Design the control panel of a garden robot. Datum: the selector's axis at the housing's ledge; x rearward, z up, in mm. The recess is 115 wide and starts at x = -79. It is open at the rear, where its floor ends at x = 90 for y < 0 and at x = 105 for y > 0; its corner at y < 0 is cut off from (90, -40) to (72, -57.5).

- Display board: top at z = 6.1. Four 2.9 screws rise through it at (-52, ±45) and (23, ±46).
- Screen: 27 x 66 visible, centred at x = -47, top at z = 14.8.
- Keys: 12 square, at x = -7 and 11, y = ±33.
- Encoder: seat at z = 12.6, 7 mm neck, 7 x 2 O-ring.
- Stop button: a sprung flap, 44 x 82, centred at x = 55. Its side lugs' tops are at z = 12. Its 4 mm trunnions lie in open cradles at x = 82.5, y = ±21.5, z = 10; the flap's front edge swings forward when pressed.

A 3 mm foam strip seals the display's end; the stop's end gets wet. Sun and hosing. 50,000 a year.

Half of this panel must stay dry and the other half can't, because the stop button needs a gap all round. So I divide it: a 2.4 mm partition crosses the inside between selector and button. Ahead of it, the rim is relieved by 2 mm, which squeezes the 3 mm foam by a third. Behind it, a slot in the rear wall lets water out.

It is an ASA moulding with 3 mm walls, its top at z = 18. Four bosses stand on the display board, so the same screws clamp board and panel, and none shows.

The other features hold neighbours. A post over the encoder leaves 1.55 mm for its 2 mm O-ring. A collar round the button's opening stops the lugs at z = 12. Two ribs end 0.1 mm above the trunnions and keep them in their cradles. The opening has more room in front, where the flap swings forward. The screen's window is let in by 1 mm.

The model, in CadQuery:

```python
"""Panel. The brief's datum, the selector's axis at the ledge, lies at (257, 0, 189) here; the axes run the same way."""

import math
import cadquery as cq

WALL = 3
DRAFT = 1
RIB_DRAFT = 0.5
SHUT_OFF = 4  # the draft of windows and notches, where one half of a mould shuts on the other
COVE = 1.5
ROOT = 0.8
PILOT = {2.9: 2.3, 3.5: 2.8, 4.2: 3.3}  # cored holes for thread-forming screws
BOSS = {2.9: 6.5, 3.5: 7.5, 4.2: 8.6}
GASKET_T = 2
LEDGE_Z = 189


def both(points):
    """Each point and its twin on the other side of the mower."""
    return [(p[0], side * p[1], *p[2:]) for p in points for side in (-1, 1)]


PANEL_TOP = 207
PANEL_X, PANEL_LENGTH, PANEL_WIDTH = 263, 168, 113
PANEL_RADII = (15, 28)  # at the low and the high end of x
SCREEN_X, WINDOW, SCREEN, WINDOW_T = 210, (38, 74, 5), (27, 66, 2), 1
KEY_X, KEY_Y, KEY_PITCH, KEY = 259, 33, 18, 12
SELECTOR_X = 257
STOP_X = 312
STOP = (44, 82, 13)
STOP_Z = 199
STOP_HINGE_X = 339.5
STOP_CRADLE_Y = 21.5
DRAIN_Y, PARTITION_X = -26, 288  # the panel is dry ahead of the partition and drained behind it
DISPLAY_Z, PANEL_SCREWS = 193.5, both([(205, 45), (280, 46)])
BOARD_T = 1.6


def lean(height, draft):
    return abs(height) * math.tan(math.radians(draft))


def outline(x, y, length, width, radii, z, inset):
    """A rectangle moved inward at z, its corners rounded about the same centres; radii are those at the low and the high end of x."""
    plane = cq.Workplane("XY", origin=(x, y, z))
    a, b = length / 2 - inset, width / 2 - inset
    if not any(radii):
        return plane.rect(2 * a, 2 * b).val()
    r, s = radii[0] - inset, radii[1] - inset
    return (
        plane.moveTo(r - a, -b)
        .lineTo(a - s, -b)
        .tangentArcPoint((a, s - b), relative=False)
        .lineTo(a, b - s)
        .tangentArcPoint((a - s, b), relative=False)
        .lineTo(r - a, b)
        .tangentArcPoint((-a, b - r), relative=False)
        .lineTo(-a, r - b)
        .tangentArcPoint((r - a, -b), relative=False)
        .close()
        .val()
    )


def prism(x, y, length, width, radii, z0, z1, draft=DRAFT, inset=0):
    """The outline at z0, drawn to z1 with draft."""
    levels = [(z0, inset), (z1, inset + lean(z1 - z0, draft))]
    wires = [outline(x, y, length, width, radii, *level) for level in levels]
    return cq.Workplane(obj=cq.Solid.makeLoft(wires, True))


def panel_body(w):
    body = prism(PANEL_X, 0, PANEL_LENGTH, PANEL_WIDTH, PANEL_RADII, LEDGE_Z - w, PANEL_TOP - w, inset=w)
    return body.faces(">Z").edges().fillet(max(2 - w, COVE))


def panel_drain():
    z0, z1 = LEDGE_Z - 1, PANEL_TOP - WALL - 0.5
    radius = 0.4 + lean(z1 - z0, SHUT_OFF)
    return prism(PANEL_X + PANEL_LENGTH / 2 - 2, DRAIN_Y, 8, 3.6, (radius, radius), z0, z1, SHUT_OFF)


def panel_relief():
    """The room for the gasket under the panel's dry end."""
    return prism(PARTITION_X - 60, 0, 120, 130, (0, 0), LEDGE_Z - 1, LEDGE_Z + GASKET_T, 2)


ENCODER_SEAT = DISPLAY_Z + BOARD_T + 6.5  # EC11 encoder
BOSS_Z = DISPLAY_Z + BOARD_T


def key_places():
    return both([(KEY_X + k * KEY_PITCH / 2, KEY_Y) for k in (-1, 1)])


# Wider in front, where the button swings forward.
STOP_OPENING = (STOP_X - 0.65, 0, STOP[0] + 1.9, STOP[1] + 0.8, (STOP[2] + 0.2, STOP[2] + 0.2))


def pilot(screw, face, end, draft=0.25):
    """The cored hole for a thread-forming screw, with its lead-in."""
    r = PILOT[screw] / 2
    return (
        cq.Workplane("XZ")
        .polyline([(0, face), (r + 0.4, face), (r, face + 0.6), (r - lean(end - face, draft), end), (0, end)])
        .close()
        .revolve(360, (0, 0, 0), (0, 1, 0))
    )


# shell and partition, which ends within the walls and the top
panel = panel_body(0).cut(panel_body(WALL))
panel = panel.union(prism(PARTITION_X - 1.6, 0, 2.4, 110, (0, 0), LEDGE_Z, PANEL_TOP - 2, -RIB_DRAFT))
panel = panel.edges(
    cq.selectors.BoxSelector((PARTITION_X - 3.2, -60, LEDGE_Z + 1), (PARTITION_X, 60, PANEL_TOP - 1))
).fillet(ROOT)
panel = panel.cut(panel_drain()).cut(panel_relief())

# presses the 2 mm O-ring on the encoder
seat_z = ENCODER_SEAT + 1.55
panel = panel.union(
    cq.Workplane("XY", origin=(SELECTOR_X, 0, seat_z)).circle(12.5 / 2).extrude(PANEL_TOP - 1 - seat_z, taper=-DRAFT)
)
panel = panel.union(
    cq.Workplane("XY", origin=(0, 0, BOSS_Z))
    .pushPoints(PANEL_SCREWS)
    .circle(BOSS[2.9] / 2)
    .extrude(PANEL_TOP - 1 - BOSS_Z, taper=-DRAFT)
)

# collar round the stop button, and ribs that hold its trunnions down
panel = panel.union(prism(*STOP_OPENING, STOP_Z + 2, PANEL_TOP - 1, -DRAFT, -2.1))
for x, y in both([(STOP_HINGE_X, STOP_CRADLE_Y)]):
    panel = panel.union(prism(x + 0.5, y, 9, 1.8, (0, 0), STOP_Z + 2.1, PANEL_TOP - 1.5, -RIB_DRAFT))

for x, y in PANEL_SCREWS:
    panel = panel.cut(pilot(2.9, BOSS_Z, PANEL_TOP - 2.2).translate((x, y, 0)))
panel = panel.cut(prism(*STOP_OPENING, STOP_Z, PANEL_TOP + 1, -RIB_DRAFT))

# screen and its window
panel = panel.cut(
    cq.Workplane("XY", origin=(SCREEN_X, 0, PANEL_TOP - WINDOW_T))
    .rect(WINDOW[0] + 0.4, WINDOW[1] + 0.4)
    .extrude(WINDOW_T + 1)
    .edges("|Z")
    .fillet(WINDOW[2] + 0.2)
)
panel = panel.cut(
    cq.Workplane("XY", origin=(SCREEN_X, 0, PANEL_TOP - WALL - 1))
    .rect(SCREEN[0], SCREEN[1])
    .extrude(WALL + 1)
    .edges("|Z")
    .fillet(SCREEN[2])
)

# keys and selector
panel = panel.cut(
    cq.Workplane("XY", origin=(0, 0, PANEL_TOP - WALL - 1))
    .pushPoints(key_places())
    .rect(KEY + 0.6, KEY + 0.6)
    .extrude(WALL + 2)
    .edges("|Z")
    .fillet(3.3)
)
panel = panel.cut(
    cq.Workplane("XY", origin=(SELECTOR_X, 0, PANEL_TOP)).circle(3.8).extrude(-(WALL + 2))
)

result = panel
```
